The operator of our lifter steers and lifts with a small hand control on a cord. We need its front shell.

The datum is the middle of the control's back; x right, y up, z toward the face. A lid 5 mm thick closes the back, held by three 3.5 mm tapping screws that bite up to 8 mm. In the lid, at y -4, sits a switch in a round well 35 mm across, and it reaches 21 mm in.

The face takes a thumb stick (22 mm thread, 30 mm collar) and a push button (16 mm thread, 22 mm collar); both reach 15 mm in. The cord's elbow has an M12 thread 8 mm long, with a nut 15 mm across flats and 2.8 mm high, and leaves on the right, near the top.

The control parks in a holder 61 mm wide and 26.5 mm deep inside. A sprung ridge on each side, 10 mm wide and centred at y -32, z 13, should catch it 0.7 mm deep. It will be dropped on concrete. 200 a year.

Stick or button and rear switch can't sit back to back: 15 and 21 mm don't fit in 26. So they alternate along the length, with the stick at y 31, the rear switch at -4 and the button at -39. That gives a control 122 mm long. The holder sets 60 mm of width and 26 of depth, of which the shell takes 21.

It is printed from PA12 powder. The number pays for no mould, and the nylon is tough; the drop is still to be tested. Walls are 2.5 mm, the outer corners have 6 mm radii, and the face's edge is rounded by 2 mm for the hand.

Three 8 mm bosses, one at the top and two at the bottom, have 2.7 mm pilot holes 10 mm deep for the lid's screws. The elbow's 12.2 mm hole is at y 45, z 15. To turn, its nut's corners need 8.7 mm from the hole's middle, and the inside of a plain face would be 8.5 mm away. So the face has a recess inside, 0.5 mm deep, 10 mm long about y 45 and 9 mm wide from the side wall; that leaves 2 mm of face. The width lets the nut turn from the thread's end, 5.5 mm inside the wall, where it reaches 8.3 mm in. A V-groove in each side, 0.8 mm deep and 12 mm wide, takes the holder's ridge with a little room and leaves 1.7 mm of wall.

The model, in CadQuery:

```python
"""Hand control shell, drawn from the middle of the control's back."""

import math
import cadquery as cq

SIDES = (1, -1)  # right, left
PANEL_HOLE = 16.2  # for 16 mm panel switches and sockets

BOSS_D, PILOT_D, PILOT_DEEP = 8, 2.7, 10  # for 3.5 mm tapping screws
PENDANT = (60, 122, 26)
PENDANT_R = 6
PENDANT_WALL = 2.5
LID_T = 5
STICK_Y, STICK_D, BUTTON_Y = 31, 22, -39
ELBOW_Y = 45
ELBOW_Z = 15
NUT_RECESS = (9, 10, 0.5)  # inside the face, so that the elbow's nut can turn
PENDANT_BOLTS = [(0, 55), (-22, -53), (22, -53)]
HOLDER_PLAY = 0.5
CATCH_AT, TONGUE, CATCH_BITE, CATCH_SLOPE = (-32, 13), (29, 10), 0.7, 30  # y, z; a tongue in each cheek holds the hand control with 9 N in all


def catch(side, bite, width):
    """A ridge that stands so deep in the hand control's side."""
    tip, root, (y, z) = PENDANT[0] / 2 - bite, PENDANT[0] / 2 + HOLDER_PLAY, CATCH_AT
    half = (root - tip) / math.tan(math.radians(CATCH_SLOPE))
    return (
        cq.Workplane("XY", origin=(0, 0, z - width / 2))
        .polyline([(side * tip, y), (side * root, y - half), (side * root, y + half)])
        .close()
        .extrude(width)
    )


width, height, depth = PENDANT
base = cq.Workplane("XY", origin=(0, 0, LID_T))
face = cq.Workplane("XY", origin=(0, 0, depth))

shell = (
    base.rect(width, height)
    .extrude(depth - LID_T)
    .edges("|Z")
    .fillet(PENDANT_R)
    .faces(">Z")
    .edges()
    .fillet(2)
)

bosses = base.pushPoints(PENDANT_BOLTS).circle(BOSS_D / 2).extrude(depth - LID_T - PENDANT_WALL)
room = (
    base.rect(width - 2 * PENDANT_WALL, height - 2 * PENDANT_WALL)
    .extrude(depth - LID_T - PENDANT_WALL)
    .edges("|Z")
    .fillet(PENDANT_R - PENDANT_WALL)
    .cut(bosses)
)
shell = shell.cut(room)

nut_recess = cq.Workplane(
    "XY", origin=(width / 2 - PENDANT_WALL - NUT_RECESS[0] / 2, ELBOW_Y, depth - PENDANT_WALL)
).box(*NUT_RECESS, centered=(True, True, False))
shell = shell.cut(nut_recess)

shell = shell.cut(base.pushPoints(PENDANT_BOLTS).circle(PILOT_D / 2).extrude(PILOT_DEEP))
shell = shell.cut(face.moveTo(0, STICK_Y).circle((STICK_D + 0.2) / 2).extrude(-PENDANT_WALL))
shell = shell.cut(face.moveTo(0, BUTTON_Y).circle(PANEL_HOLE / 2).extrude(-PENDANT_WALL))
shell = shell.cut(
    cq.Workplane("YZ", origin=(width / 2, ELBOW_Y, ELBOW_Z)).circle(12.2 / 2).extrude(-PENDANT_WALL)
)

for side in SIDES:
    shell = shell.cut(catch(side, CATCH_BITE + 0.1, TONGUE[1] + 2))

result = shell
```
